- Purpose: gives a free-running plastic roller its bearing surface on a fixed shaft end. The roller holds down the back of a rubber track.
- Datum: the outer face of the frame plate from which the shaft projects.
- Shaft end: 16 mm in diameter, projecting 48.5 mm, with an M8 thread in its end.
- Plate: its hole round the shaft is 16.2 mm.
- Roller: hub 48.4 mm long; its bore will be made to suit this part. It must keep turning when everything is tight.
- End fixing: an M8 screw with a 24 mm washer, tightened fully.
- Motion: slow, about 45 rpm at most, under light load.
- Surroundings: stair dirt and damp.
- Quantity: 1,200 a year.

The screw must be tight and the roller loose, so this part has to take the clamping. At 49 mm it is 0.5 longer than the shaft end, and the washer therefore lands on it and presses it against the plate. It is also 0.6 longer than the roller's hub, which leaves the roller that much end play.

The bore is 16.1 mm, to slip over the shaft. The outside is 20 mm: a wall of nearly 2 mm, which covers the edge of the plate's 16.2 mm hole and still lets the 24 mm washer retain the roller. Both outer edges have a 0.5 mm lead-in, so the roller slides on without scraping. It is turned in free-cutting steel and zinc-plated against the damp.

The part in OpenSCAD (millimetres):

```openscad
// Roller sleeve.

$fn = 96;

PLATE_T = 5;
PLATE_Y = 74;
LEG_Y = PLATE_Y + PLATE_T;
PIVOT_D = 20;
PIVOT_END_D = 16;
ROLLER_END_Y = 133;

eps = 0.01;

// A hole through everything along z.
module through(diameter, length) {
    translate([0, 0, -eps])
        cylinder(d = diameter, h = length + 2 * eps);
}

module ring(outside, bore, length, edge) {
    r = outside / 2;
    difference() {
        // The half section, with a lead-in on every shoulder.
        rotate_extrude()
            polygon([
                [0, 0],
                [r - edge, 0],
                [r, edge],
                [r, length - edge],
                [r - edge, length],
                [0, length]
            ]);
        through(bore, length);
    }
}

ring(PIVOT_D, PIVOT_END_D + 0.1, ROLLER_END_Y - LEG_Y - PLATE_T, 0.5);
```
